- Spaces a sensor carrier off a beam, so that the carrier can pass down in front of a tube on the same beam.
- Datum: the floor and the beam's upright outer face.
- The tube is 30 mm square and lies against that face from 244 to 274 mm up.
- The carrier is a 5 mm plate, 50 mm wide there, and its top is 345 mm up.
- Two M6 screws pass through the carrier into threads in the beam, 300 and 325 mm up, one above the other.
- The carrier must not twist when the car brakes.
- 80 a year.

The tube sets the distance: 30 mm. Two loose spacer sleeves would do it, but they are fiddly to hold while the screws go in and give the carrier little to bear on.

One solid block is better, sawn from 50 × 30 mm flat bar, a stock size as wide as the carrier. Cut 50 mm long, it gives a square seat that resists twisting. Centred on the screws it runs from 287.5 to 337.5 mm, 13.5 mm above the tube and below the carrier's top.

Two 6.6 mm holes, 25 mm apart, are all the machining. S235 is ample, since the block is only squeezed. The sawn edges are tumbled before powder coating.

The part in CadQuery (millimetres):

```python
"""Hanger block."""

import cadquery as cq

CROSS_ROWS = (300, 325)
LEDGE = 30
HANGER_W = 50
HANGER_BLOCK_H = 50
CLEAR = {4: 4.5, 5: 5.5, 6: 6.6, 8: 9, 10: 11, 12: 13.5, 16: 17.5}


def make_hanger_block():
    """Stands the carrier off the beam, above the tube.

    From the block's middle, 312.5 mm above the floor and 15 mm off the beam's outer face; -y points away from the beam.
    """
    return (
        cq.Workplane("XY")
        .box(HANGER_W, LEDGE, HANGER_BLOCK_H)
        .faces("<Y")
        .workplane()
        .pushPoints([(0, z - sum(CROSS_ROWS) / 2) for z in CROSS_ROWS])
        .hole(CLEAR[6])
    )


result = make_hanger_block()
```
